Each castor of a baby walker swivels on a fixed upright pin, which is the part wanted here. There are eight in a walker, so 480,000 a year.

Datum is the underside of the plastic base, z up. Above it is a blind socket of 7.8 mm bore, 22 mm deep, that ends in a step down to 7 mm. Below it turns the castor's sleeve: 8.3 mm bore, 13 mm outside, from z = -0.2 to -34.2 mm. Twin wheels run close by, 15.6 mm apart, and the pin's lower end stands between them.

The axle trails the pin by 24 mm. On an uneven floor one castor may take 175 N. The castor must also stay on when the walker is lifted. Indoor floors, damp now and then.

The load acts 24 mm off the pin's axis: 175 N x 24 mm = 4.2 N m at the base. An 8 mm round pin has a modulus of 50 mm³, so it sees 84 MPa, easy for mild steel. It also runs in the 8.3 mm sleeve with 0.3 mm of play and presses into the 7.8 mm socket with 0.2 mm of interference.

At nearly half a million a year the pin is cold headed from wire, with the head upset in one blow, and then zinc plated. The shape is kept to a plain shank and one collar-like head, with no undercut.

The head is 12 mm across and 2.5 mm thick. It covers the sleeve's end, so the castor cannot drop off, and leaves at least 1.8 mm to the wheel on each side. It starts at z = -34.4 mm, which gives the sleeve 0.4 mm of end play in all. A small taper at the top leads the shank into its socket.

CAD program (CadQuery, mm):

```python
"""Stem."""

import cadquery as cq

STEM_D = 8
STEM_IN = 22
SLEEVE_L = 34

STEM = [
    (0, -SLEEVE_L - 2.9),
    (5.6, -SLEEVE_L - 2.9),
    (6, -SLEEVE_L - 2.5),
    (6, -SLEEVE_L - 0.4),
    (STEM_D / 2, -SLEEVE_L - 0.4),
    (STEM_D / 2, STEM_IN - 0.4),
    (3.6, STEM_IN),
    (0, STEM_IN),
]

result = cq.Workplane("XZ").polyline(STEM).close().revolve(360, (0, 0, 0), (0, 1, 0))
```
